Four of these hold the flange plate of a robot's vacuum unit above its base, so we need 6,000 a year. Both plates have a round recess for each post, 9 mm across and 1 mm deep, and the recess floors are 27 mm apart. An M4 countersunk screw comes through each plate into the post's end and reaches up to 8 mm into it. The lower screw is tightened first; when the upper one follows, the post must not turn with it. The unit pulls with 400 N along the posts, shared equally. With the tool held sideways, they share 49 N across their length instead, and tipping puts up to about 82 N along a post. Every gram counts on a robot's wrist.

Each post carries 100 N in tension, so weight and assembly decide more than strength. It is turned from 6061-T6 bar, 8.85 mm across to drop into the 9 mm recesses and 27 mm long. Steel would add about 7 g to each post, or 27 g to the unit.

A 3.3 mm hole runs right through and is tapped M4 for 10 mm from either end, which gives the screws 2 mm to spare. Both ends are alike, so a post cannot go in upside down.

Two flats, 7 mm apart and 6 mm long, are milled at mid-length, where a spanner can hold the post while the second screw is tightened. They leave 46 mm² of metal: 100 N / 46 mm² = 2.2 MPa. Held sideways, 12 N over the free 25 mm bends each post with about 5 MPa, and 82 N along it adds 1.8 MPa.

The part in FreeCAD (millimetres):

```python
"""Post."""

import FreeCAD as App
import Part
from FreeCAD import Vector

FLANGE_Z = 49
PLATE_T = 10
POST_D = 8.85
POST_SEAT = 1
POST_THREAD_L = 10
POST_FLATS, POST_FLATS_L = 7, 6  # a spanner holds the post while one of its screws is turned
BASE_Z = 14
POST_L = FLANGE_Z - PLATE_T - BASE_Z + 2 * POST_SEAT
EDGE = 0.3
M4_CORE = 3.3

post = Part.makeCylinder(POST_D / 2, POST_L)
post = post.makeChamfer(EDGE, [e for e in post.Edges if isinstance(e.Curve, Part.Circle)])
post = post.cut(Part.makeCylinder(M4_CORE / 2, POST_L))
for z in (0, POST_L - POST_THREAD_L):
    post = post.cut(Part.makeCylinder(2, POST_THREAD_L, Vector(0, 0, z)))
for y in (-POST_FLATS / 2 - POST_D, POST_FLATS / 2):
    corner = Vector(-POST_D / 2, y, (POST_L - POST_FLATS_L) / 2)
    post = post.cut(Part.makeBox(POST_D, POST_D, POST_FLATS_L, corner))

result = post.removeSplitter()
Part.show(result)
```
